Each eye of the robot's face is a ring of soft, even light round a camera. Please design the ring; we need 1,000 a year.

Everything is measured from the outer face of the dark visor at the eye. The visor is 2.5 mm thick there, with a 56.4 mm round hole. Behind it, a light board 68 mm across is screwed to the visor, with its front 12 mm back and twelve white LEDs on a 50 mm circle. A black cup with an outer diameter of 43.8 mm is bonded into the ring's middle and hides the camera.

The ring should stand slightly out of the visor and show no bright dots. Nothing but the visor and the board is there to hold it, and a curious child must be able neither to pull it out nor to push it in.

Even light needs a diffuser at some distance from the LEDs. Opal acrylic scatters well and keeps its colour, and it moulds cleanly in this small round shape.

The visible face is a ring from 44 to 56 mm, 2 mm thick, standing 2 mm out of the visor. It lies right over the LED circle. The LEDs are 13 mm apart and 12 mm behind it, so their spots overlap before they reach it.

The ring holds itself. Behind the visor a flange widens to nearly 64 mm, too large for the 56.4 mm hole, so it cannot be pulled out. From the flange a skirt runs back to the light board, 12 mm behind the face, so it cannot be pushed in. Screwing down the board traps it, with no screws or glue of its own.

Walls are 1.5 to 2 mm throughout, with slight draft, and the front edges are bevelled.

CAD program (FreeCAD, mm):

```python
"""Eye ring."""

import FreeCAD as App
import Part
from FreeCAD import Vector

thin_wall = 2.5
eye_y = -111
eye_ring = 56
eye_bore = 44
light_d = 68
eye_board_y = -99


def turned(outline):
    """Revolves an outline of (radius, z) about z."""
    points = [Vector(r, 0, z) for r, z in outline]
    section = Part.Face(Part.makePolygon(points + points[:1]))
    return section.revolve(Vector(0, 0, 0), Vector(0, 0, 1), 360)


eye_depth = eye_board_y - eye_y

r, skirt = eye_ring / 2, light_d / 2 - 2
ring = turned([(eye_bore / 2, 0), (r - 1.8, 0), (r - 1.6, -thin_wall - 1.6), (skirt - 1.8, -thin_wall - 1.6), (skirt - 1.5, -eye_depth), (skirt, -eye_depth),
               (skirt - 0.2, -thin_wall),
               (r, -thin_wall), (r - 0.1, 1.2), (r - 0.8, 2), (eye_bore / 2 + 0.8, 2), (eye_bore / 2, 1.2)])

result = ring
Part.show(result)
```
